Behind the curved arm plate of a drum clamp stands a hollow stiffener, and this is one of its two side walls. 600 a year, welded all round.

Datum: the axis of the gripped drum. "Out" is away from the drum, "down" towards the arm's foot.

- Foot: on a steel carrier 269 mm down, whose edge is 378 mm out.
- Arm plate's back: flat at 257 mm out, from 269 to 199 mm down; then a 36 mm bend, 14 mm of flat, and a 318 mm radius about the axis up to 31° above it.
- A 10 mm back plate, bent to suit the ribs, closes the box between them.
- Load: 30.2 kN outward at the axis's height, shared by two ribs.
- The outer edge is exposed to knocks and to people's hands.

The grip bends the arm like a cantilever: nothing at the top, 30.2 kN × 269 mm = 8.1 kN·m at the foot. So the rib is shallow above and deep below. At the foot it is 112 mm deep and ends 368 mm out, which leaves 9 mm of carrier for a weld.

The inner edge follows the arm plate's back and stops 23° above the axis, since there is little left to stiffen beyond. The outer edge is two straight lines joined by one curve, so the back plate that follows it needs a single bend.

At the foot the two ribs carry the shear in 2 × 10 × 112 mm², about 13 MPa. The 10 mm thickness is there for welding and stiffness.

It is cut flat by laser from S355, which welds to the arm and carrier. A 6 mm radius along the outer edge takes off the sharp corner.

The part in build123d (millimetres):

```python
"""Right rib."""

from math import cos, radians, sin, tan
from build123d import *

root_z = 146
carrier_t = 50
root_t = 50
carrier_z = root_z + root_t
carrier_top = carrier_z + carrier_t
drum_r = 288  # 208 L steel drum, ISO 15750
rubber_t, backing_t = 6, 12
arm_t = 12
backing_r = drum_r + rubber_t
arm_ri = backing_r + backing_t
arm_ro = arm_ri + arm_t
arm_low_angle = 32
arm_flat = 14
arm_bend_r = 36
drum_z = 515
arm_foot_y = (arm_ro + arm_bend_r) * cos(radians(arm_low_angle)) - arm_flat * sin(radians(arm_low_angle)) - arm_bend_r
arm_crease_z = (arm_ro + arm_bend_r) * sin(radians(arm_low_angle)) + arm_flat * cos(radians(arm_low_angle))
arm_foot_z = drum_z - carrier_top
rib_t = 10
rib_r = 6
stiff_t = 10
stiff_tip_angle, stiff_lean, stiff_upper_l, stiff_bend_r = 23, 4, 112, 30


def polar(r, angle):
    """(x, y) of a point on the arm, from the drum's axis: out is -x, up is +y."""
    return Vector(-r * cos(radians(angle)), r * sin(radians(angle)))


def arm_face_line(depth, to_angle):
    """The arm plate's curve from its foot upward, depth under its outer face."""
    r, y = arm_ro - depth, depth - arm_foot_y
    roll_start = polar(r, -arm_low_angle)
    bend_end = roll_start + polar(arm_flat, -arm_low_angle - 90)
    with BuildLine(mode=Mode.PRIVATE) as curve:
        Line((y, -arm_foot_z), (y, -arm_crease_z))
        TangentArc((y, -arm_crease_z), bend_end, tangent=(0, 1))
        Line(bend_end, roll_start)
        ThreePointArc(roll_start, polar(r, 0), polar(r, to_angle))
    return curve.line


knee_centre = polar(arm_ro - stiff_bend_r, stiff_tip_angle) + polar(stiff_upper_l, stiff_tip_angle - 90)
stiff_lower_l = (arm_foot_z + (knee_centre + polar(stiff_bend_r, stiff_lean)).Y) / cos(radians(stiff_lean))


def stiffener_points(out, more=0):
    """Tip, the knee's start, middle and end, and the foot, out from the back's inner face."""
    knee = [knee_centre + polar(stiff_bend_r + out, a) for a in (stiff_tip_angle, (stiff_tip_angle + stiff_lean) / 2, stiff_lean)]
    return [polar(arm_ro + out, stiff_tip_angle), *knee, knee[2] + polar(stiff_lower_l + more, stiff_lean - 90)]


def rib_outline():
    outer = stiffener_points(stiff_t, stiff_t * tan(radians(stiff_lean)))
    with BuildSketch() as outline:
        with BuildLine():
            add(arm_face_line(0, stiff_tip_angle))
            Polyline(polar(arm_ro, stiff_tip_angle), outer[0], outer[1])
            ThreePointArc(*outer[1:4])
            Polyline(outer[3], outer[4], (-arm_foot_y, -arm_foot_z))
        make_face()
    return outline.sketch


def rib_spine(more=20):
    """The rib's rounded edge, drawn on past both ends."""
    tip, *knee, foot = stiffener_points(stiff_t, more)
    with BuildLine(mode=Mode.PRIVATE) as spine:
        Line(tip + polar(more, stiff_tip_angle + 90), knee[0])
        ThreePointArc(*knee)
        Line(knee[2], foot)
    return spine.wire()


spine = Pos(0, 0, rib_t) * rib_spine()
with BuildPart() as rib:
    extrude(rib_outline(), rib_t, dir=(0, 0, 1))
    fillet([edge for edge in rib.edges() if spine.distance_to(edge @ 0.5) < 0.01], rib_r)

result = rib.part
```
